- Keeps the inner rings of a track roller's two ball bearings apart on a fixed axle, and lets grease through to the room between them.
- Axle: 24.98 mm. At its middle is a recess, 23 mm across and at least 8 mm wide, fed with grease from inside.
- Bearings: 6005, with 25 mm bore. Their inner rings are 32 mm outside, and the faces that look at each other are 44 mm apart.
- Around it turns the roller, with a 41 mm bore.
- Load: two M12 end bolts clamp the whole row of rings, 30 kN along the axle.
- Surroundings: grease, with a chance of water.
- Needed: 360 a year.

This is a strut with a hole in it. Its length is set at 44 mm; the rest follows from the clamp load and the grease.

The bore is 25.5 mm, so it slides over the axle with 0.5 mm of play and need not be ground. The outside is 31 mm, just under the inner rings' 32, so it can't touch a cage or seal, and 5 mm of grease room is left to the roller.

The edges are broken by 0.5 mm, which leaves end faces from 26.5 to 30 mm across, 155 mm². They are the weakest place: 30,000 / 155 = 193 MPa, which C45 bears.

A 4 mm hole goes right through both walls at the middle. It opens over the axle's recess, so grease gets out however the spacer is turned. I turn it from tube, cross-drill it and zinc it against water.

The part in FreeCAD (millimetres):

```python
"""Roller spacer."""

import FreeCAD as App
import Part
from FreeCAD import Vector

LEAD_IN = 0.5
ROLLER_L = 84
WHEEL_POCKET = 20
WHEEL_SPACER = (25.5, 31)
GREASE_HOLE = 4
Y = Vector(0, 1, 0)


def ring(bore, outside, length, edge):
    body = Part.makeCylinder(outside / 2, length).cut(Part.makeCylinder(bore / 2, length))
    rims = [e for e in body.Edges if isinstance(e.Curve, Part.Circle)]
    return body.makeChamfer(edge, rims)


def spacer_length(wheel):
    return wheel - 2 * WHEEL_POCKET


wheel = ROLLER_L

spacer = ring(*WHEEL_SPACER, spacer_length(wheel), LEAD_IN)
grease_hole = Part.makeCylinder(
    GREASE_HOLE / 2,
    2 * WHEEL_SPACER[1],
    Vector(0, -WHEEL_SPACER[1], spacer_length(wheel) / 2),
    Y,
)

result = spacer.cut(grease_hole)
Part.show(result)
```
